- Joins three lithium cells in parallel to the next three in series.
- Cells: type 18650, steel cans, in two staggered rows of three. Every neighbour is 20 mm away, centre to centre.
- Three show their positive buttons, 6.6 mm across, and three their flat negative ends, all in one plane.
- The link lies in a window of the cell holder, 2 mm deep, whose edge runs 6.4 mm outside the cells' centres.
- Round each positive button the can is negative. There the window has a floor, 1.2 mm thick with an 8.5 mm hole for the button, which keeps the link off the can. A 0.5 mm sheet of fish paper covers the window.
- The next link's cells begin one pitch further on, at another voltage.
- Current: 9 A at peak.
- The joint must not cook the cells, and has to last the battery's life.
- 60 a year.

Heat is the limit, so the link is spot welded, and thin steel suits that: it resists the current enough to melt at the spot before the cell warms. I cut it from bought nickel-plated strip, 0.3 mm thick. Steel conducts poorly, but the path is short and wide. Over 30 mm between the groups, with a section of about 29 x 0.3 mm, it has some 0.4 milliohm and loses 0.03 W at 9 A. The outline is the parallelogram through the cells' centres, grown by 6 mm. That covers each weld spot, drops into the window with 0.4 mm to spare, and leaves 5.3 mm to the next link. The rounded corners have no point to pierce the insulation.

The model, in build123d:

```python
"""Series link."""

import math
from build123d import *

CELL_PITCH = 20
CELL_LOW = 11.5
CELLS = [((i - 10) * CELL_PITCH / 2, CELL_LOW + i % 2 * CELL_PITCH * math.sin(math.radians(60))) for i in range(21)]
LINK_T = 0.3
LINK_R = 6


def link_outline(cells, reach):
    """Round neighbouring cells."""
    corners = [cells[0], cells[::2][-1], cells[1::2][-1], cells[1]] if len(cells) > 3 else [cells[0], cells[2], cells[1]]
    with BuildSketch() as outline:
        Polygon(*corners, align=None)
        offset(amount=reach)
    return outline.sketch


cells = CELLS[:6]

middle = sum((Vector(*c) for c in cells), Vector()) / len(cells)
with BuildPart() as link:
    extrude(link_outline([Vector(*c) - middle for c in cells], LINK_R), LINK_T / 2, both=True)

result = link.part
```
